- Rear half of a robot arm joint: it holds the motor and clamps the gear's fixed ring.
- Datum: end face of the gear housing, 68 mm outside; z rearward.
- Gear ring: 60 mm outside, stands out to z 2.9. Six M3 screws on a 54 mm circle, from 0°, pass through it from the rear. Round it, in a mouth of the gear housing 63 mm wide and 0.58 mm deep, lies a 61 × 1 mm O-ring that seals on this part's front face.
- Stator: 48 mm, stack at z 8 to 24, windings z 4.5 to 27.5, leads to the rear, 17.6 mm from the axis at 270°.
- Shaft bearing: 16 × 5 mm, from z 28.2.
- Brake on a face at z 34: two M2.5 on 26 mm. Circuit board posts: three M2.5 on 42 mm, from 90°.
- A sleeve slides on from the rear to z 20: 68 mm outside, bore 62, first 7.2 mm widened to 63, six M4 at z 24, from 30°. This seam is watertight.
- Loads: 54 N·m twist, 71 N·m bending.
- 200 a year.

Gear ring, stator and shaft bearing must share one axis. Their seats all open toward the gear, so they are turned in one chucking from 6061 bar.

The housing stops 0.2 mm short of the gear housing, so the six long screws clamp the ring and not the two cases. The O-ring closes this gap, squeezed to 0.58 + 0.2 = 0.78 mm. The screws run in the 10 mm wall round the stator, 1.4 mm from its bore. A 6 mm end wall holds the bearing against a 0.8 mm lip and takes the brake and board threads. A 6.2 mm hole lets the leads out.

The sleeve fits over a 14 mm spigot. Its first part is stepped up to fill the widened mouth, and an O-ring groove lies beyond the screws. The six M4 threads sit midway between the long screws; they open into the stator's bore, so thread lock must seal them. Twist loads each with 54/(6 × 0.031) = 290 N. Bending, if the spigot's fit took none of it, would load the worst one with 2 × 71/(6 × 0.031) = 760 N along the axis. Together that is about 820 N; a stainless M4 of class 70 shears at over 3 kN.

The model, in build123d:

```python
"""Motor housing 17. z runs rearward from the joint's output face; the brief's datum lies at z = 40."""

from dataclasses import dataclass
from math import cos, radians, sin, tan
from build123d import *

METRIC = {2: (0.4, 1.6, 2.4), 2.5: (0.45, 2.05, 2.9), 3: (0.5, 2.5, 3.4), 4: (0.7, 3.3, 4.5), 5: (0.8, 4.2, 5.5),
          6: (1, 5, 6.6), 8: (1.25, 6.8, 9), 12: (1.75, 10.2, 12.5)}
LEAD_IN = 0.5
SLIP = 0.04  # off a spigot's diameter
PRESS = 0.02  # on a shaft's diameter
GROOVES = {1: (0.78, 1.3), 1.5: (1.15, 2), 2: (1.55, 2.6)}  # depth and width for each O-ring cord: 22% squeeze
RELIEFS = {1: 1, 1.5: 1, 2: 1.5}  # a bore is so much wider at its cross holes, which that cord passes untouched
RELIEF_L = 7
SPLIT_GAP = 0.2  # between two housings that clamp a circular spline
NIP = 0.15  # a roller bearing's rings stand so far out of their seats, and are clamped even when 0.12 under width
BEARINGS = {"6805": (25, 37, 7, 28.8), "688": (8, 16, 5, 10.6), "685": (5, 11, 5, 6.9)}
INPUT_SEAT, INPUT_LIP = BEARINGS["688"][1] - PRESS / 2, 0.8  # the bearing is pressed home against the lip
SLEEVE_WALL, SLEEVE_LAP, SLEEVE_SEAL = 3, 14, 4
BRAKE_PCD = 26
SERVO_BOARD_PCD = 42
LEAD_R = 17.6


@dataclass(frozen=True)
class Gear:
    """A strain wave joint. z runs from the output face toward the motor"""
    size: int
    ratio: int
    motor: float  # N m, continuous
    steady: float  # N m, the most that the gear set bears on average
    peak: float  # N m, at the servo board's current limit
    od: float  # circular spline
    width: float
    pcd: float
    cup: float  # flexspline
    boss: float
    boss_t: float
    boss_bore: float
    boss_pcd: float
    boss_screws: int
    boss_thread: int  # class 12.9: their friction alone holds 1.5 times the peak torque
    hub: float  # wave generator
    hub_h: float
    shaft: float
    link_pcd: float
    link_thread: int
    spline_screws: int
    roller: tuple  # crossed roller bearing: bore, outside, width
    stator: tuple = ()  # outside, stack, rotor outside, rotor bore

    case = property(lambda g: g.od + 8)
    bore = property(lambda g: g.roller[0])
    flange = property(lambda g: g.bore + 28)
    roller_z = property(lambda g: ROLLER_BACK - g.roller[2])
    face = property(lambda g: g.roller_z + NIP)
    abutment = property(lambda g: (g.roller[0] + g.roller[1]) // 2 + 3)  # of the bearing's outer ring
    teeth_d = property(lambda g: g.size * 2.54)
    seat = property(lambda g: CUP_Z + g.cup)
    back = property(lambda g: g.seat + g.width)
    split = property(lambda g: round(g.seat + g.width / 2 + 0.3))
    hub_top = property(lambda g: g.back + g.hub_h)
    stator_z = property(lambda g: g.hub_top - 3)  # its windings lie round the wave generator's hub
    wall = property(lambda g: g.stator_z + g.stator[1] + 7.5)
    rear = property(lambda g: g.wall + 6)
    bearing_z = property(lambda g: g.rear - INPUT_LIP - BEARINGS["688"][2])
    link_screws = property(lambda g: g.boss_screws)

    def rated(self, belt=1):
        return int(min(self.steady, self.motor * belt * self.ratio * GEAR_EFFICIENCY))


GEAR_EFFICIENCY = 0.8  # under load, at the 400 to 670 rpm of these inputs
ROLLER_BACK = 13
CUP_Z = 15
RAU3005, RA5008 = (30, 41, 5), (50, 66, 8)
G14 = Gear(14, 100, 0.17, 14, 28, 50, 6, 44, 18.5, 23, 3, 11, 17, 6, 4, 14.6, 4, 6, 24, 3, 6, RAU3005, (38, 12, 23, 12))
G17 = Gear(17, 120, 0.44, 51, 54, 60, 6.5, 54, 21.4, 27.2, 3.6, 11, 19, 6, 5, 18.8, 4.6, 8, 32, 4, 6, RA5008, (48, 16, 30, 16))
X = Vector(1, 0, 0)
Z = Vector(0, 0, 1)
BELOW = (Align.CENTER, Align.CENTER, Align.MAX)
CUT = Mode.SUBTRACT


def frame(origin, z=Z, x=None):
    return Location(Plane(origin, x_dir=x, z_dir=z))


def polar(r, angle):
    return r * cos(radians(angle)), r * sin(radians(angle))


def spots(points, z, way=Z):
    return [frame((x, y, z), way, X) for x, y in points]


def ring(pcd, count, z, start=0, way=Z):
    return spots([polar(pcd / 2, start + 360 * k / count) for k in range(count)], z, way)


def radial(d, z, angles):
    return [frame((*polar(d / 2, a), z), (*polar(1, a), 0), Z) for a in angles]


def sunk(places, depth):
    return [place * Pos(0, 0, -depth) for place in places]


def turned(profile, mode=Mode.ADD, fillets=()):
    """Revolves (diameter, z) corners about z; a third number breaks that corner. fillets: diameter, z and radius."""
    corners = [Vector(p[0] / 2, p[1]) for p in profile]
    points = []
    for k, p in enumerate(profile):
        here, beside = corners[k], (corners[k - 1], corners[(k + 1) % len(corners)])
        points += [here + (other - here).normalized() * p[2] for other in beside] if len(p) > 2 else [here]
    with BuildSketch(Plane.XZ) as section:
        Polygon(*points, align=None)
        for d, z, r in fillets:
            fillet(section.vertices().sort_by_distance((d / 2, z))[0], r)
    revolve(section.sketch, Axis.Z, mode=mode)


def drill(places, d, depth, point=False):
    with Locations(*places):
        Cylinder(d / 2, depth, align=BELOW, mode=CUT)
    if point:
        with Locations(*sunk(places, depth)):
            Cone(0, d / 2, d / 2 / tan(radians(70)), align=BELOW, mode=CUT)


def tap(places, size, depth, blind=False):
    pitch, core, _ = METRIC[size]
    drill(places, size, depth)
    if blind:
        drill(places, core, depth + 2 * pitch, point=True)


def ring_groove(d, bore, z, cord=1):
    """Corners, from z upward, of the O-ring groove in a spigot that enters that bore."""
    depth, width = GROOVES[cord]
    return [(d, z), (bore - 2 * depth, z), (bore - 2 * depth, z + width), (d, z + width)]


def spigot_step(d, z, way, cord=1, length=RELIEF_L):
    """Corners, from the shoulder at z that way along, of the part of a spigot that fills a bore's widened mouth."""
    return [(d + RELIEFS[cord], z), (d + RELIEFS[cord], z + way * length, 0.3), (d, z + way * length)]


def sleeve_screws(g):
    """Every hole gets a screw, whose thread lock seals it. The size 14 joint has room for only four."""
    return radial(g.case, g.rear - SLEEVE_LAP + 4, (30, 90, 270, 330) if g is G14 else (30, 90, 150, 210, 270, 330))


def board_posts(z):
    return ring(SERVO_BOARD_PCD, 3, z, 90)


g = G17

stator, seat, spigot, lap = g.stator[0] + SLIP, INPUT_SEAT, g.case - 2 * SLEEVE_WALL - SLIP, g.rear - SLEEVE_LAP
stop = g.stator_z + 3.5 + g.stator[1]
with BuildPart() as housing:
    turned([(g.od, g.split + SPLIT_GAP, LEAD_IN), (g.case, g.split + SPLIT_GAP, LEAD_IN), (g.case, lap, LEAD_IN), *spigot_step(spigot, lap, 1),
            *ring_groove(spigot, spigot + SLIP, g.rear - SLEEVE_SEAL), (spigot, g.rear, LEAD_IN),
            (seat - 3, g.rear), (seat - 3, g.rear - INPUT_LIP), (seat, g.rear - INPUT_LIP), (seat, g.wall, 0.3), (stator - 1, g.wall), (stator - 1, stop),
            (stator, stop), (stator, g.back, 0.3), (g.od, g.back)])
    drill(ring(g.pcd, 6, g.rear), 3.2, g.rear - g.back)
    tap(ring(BRAKE_PCD, 2, g.rear), 2.5, g.rear - g.wall)
    tap(board_posts(g.rear), 2.5, g.rear - g.wall, blind=stator < SERVO_BOARD_PCD)
    drill(spots([(0, -LEAD_R)], g.rear), 6.2, g.rear - g.wall + 1)  # the stator's leads
    tap(sleeve_screws(g), 4, (g.case - stator) / 2 + 1)

result = housing.part
```
